This is the upper of two plates that join a quadcopter's four arms; it also carries the fuselage above it and a radio pod under each flank, and 50 are needed a year. From the hub's centre, with x aft, 24 mm wide arm clamps meet its underside on lines at 45° to x, at 19 and 35 mm radius in front and 19 and 50 mm behind, each with M3 screws 9 mm either side of the line and the inner ones with a 3 mm dowel on it; M3 studs pass at (-28, ±52) and (33, ±67), the motors' leads need 25 mm at the centre and the radios' 6 mm at (22, ±68). Each pod's rim runs from x = -41 to 52 and 96 mm out, cost counts, and a hard landing brings 11 N m from a rear arm, shared with the plate 18 mm below.

Phenolic laminate, 2 mm thick, suits a plate that must be light and cheap; carbon would be stiffer, but costs more. The landing moment becomes a push and a pull in the two plates: 11 N m over 18 mm is about 610 N. Even if only the inner clamp's 24 mm width carried it, less two 3.2 mm screw holes and the 3.1 mm dowel hole between them, that is 29 mm² and 21 MPa. The plate's own bending between the clamps comes on top, and is to be proof-loaded.

Hub and wings are one piece, so the pods need no brackets. The wings follow the pods' rims, with a 22 mm radius at the tip and 4 mm at the other corners. All holes go straight through, so the router cuts holes and outline in one set-up, and the screw pattern stays true to the dowels. The dowel holes are 3.1 mm, close enough to place the inner clamps.

CAD program (FreeCAD, mm):

```python
"""Hub top plate. With a wing on each side, whose edge shows above the radio pod's rim."""

import FreeCAD as App
import Part
from FreeCAD import Vector

M3_CLEAR = 3.2
PLATE_T = 2
FRONT_REACH, REAR_REACH = 289, 321
ARMS = [(225, FRONT_REACH), (315, REAR_REACH), (45, REAR_REACH), (135, FRONT_REACH)]  # heading and reach
CLAMP_PITCH = 18
INNER_CLAMP, OUTER_CLAMP = 19, {FRONT_REACH: 35, REAR_REACH: 50}
DOWEL_HOLE = 3.1
WING = [(-32, 48), (-41, 57), (-41, 70), (11, 101), (54, 67), (35, 48)]
WING_R, WING_TIP_R = 4, 22
TOP_OUTLINE = [(-37, 20), (-26, 34), *WING[:5], (44, 52), (50, 30), (64, 20)]
HARNESS_HOLE, LEAD_HOLE = 25, 6
POD_LEAD_AT = (22, 68)
STANDOFF_AT = [(-28, 52), (33, 67)]  # each side


def both_sides(points):
    """Points on the right side, and their mirror images on the left, in order round an outline."""
    return [*[(x, -y) for x, y in points], *reversed(points)]


def clamp_placement(heading, r):
    turn = App.Rotation(Vector(0, 0, 1), heading)
    return App.Placement(turn.multVec(Vector(r, 0, 0)), turn)


def upright_edges(shape):
    return [e for e in shape.Edges if abs(e.CenterOfMass.z - PLATE_T / 2) < 1e-3]


def holes(points, diameter):
    return [Part.makeCylinder(diameter / 2, PLATE_T, Vector(*p)) for p in points]


CLAMP_AT = [clamp_placement(heading, r) for heading, reach in ARMS for r in (INNER_CLAMP, OUTER_CLAMP[reach])]
HUB_SCREWS = [clamp.multVec(Vector(0, side * CLAMP_PITCH / 2, 0)) for clamp in CLAMP_AT for side in (-1, 1)]

outline = [Vector(x, y, 0) for x, y in both_sides(TOP_OUTLINE)]
plate = Part.Face(Part.makePolygon(outline + outline[:1])).extrude(Vector(0, 0, PLATE_T))
plate = plate.makeFillet(WING_R, [e for e in upright_edges(plate) if abs(e.CenterOfMass.y) < WING[3][1] - 1])
plate = plate.makeFillet(WING_TIP_R, [e for e in upright_edges(plate) if abs(e.CenterOfMass.y) > WING[3][1] - 1])

plate = plate.cut([
    *holes([*HUB_SCREWS, *both_sides(STANDOFF_AT)], M3_CLEAR),
    *holes([clamp.Base for clamp in CLAMP_AT[::2]], DOWEL_HOLE),
    *holes(both_sides([POD_LEAD_AT]), LEAD_HOLE),
    *holes([(0, 0)], HARNESS_HOLE),
])

result = plate
Part.show(result)
```
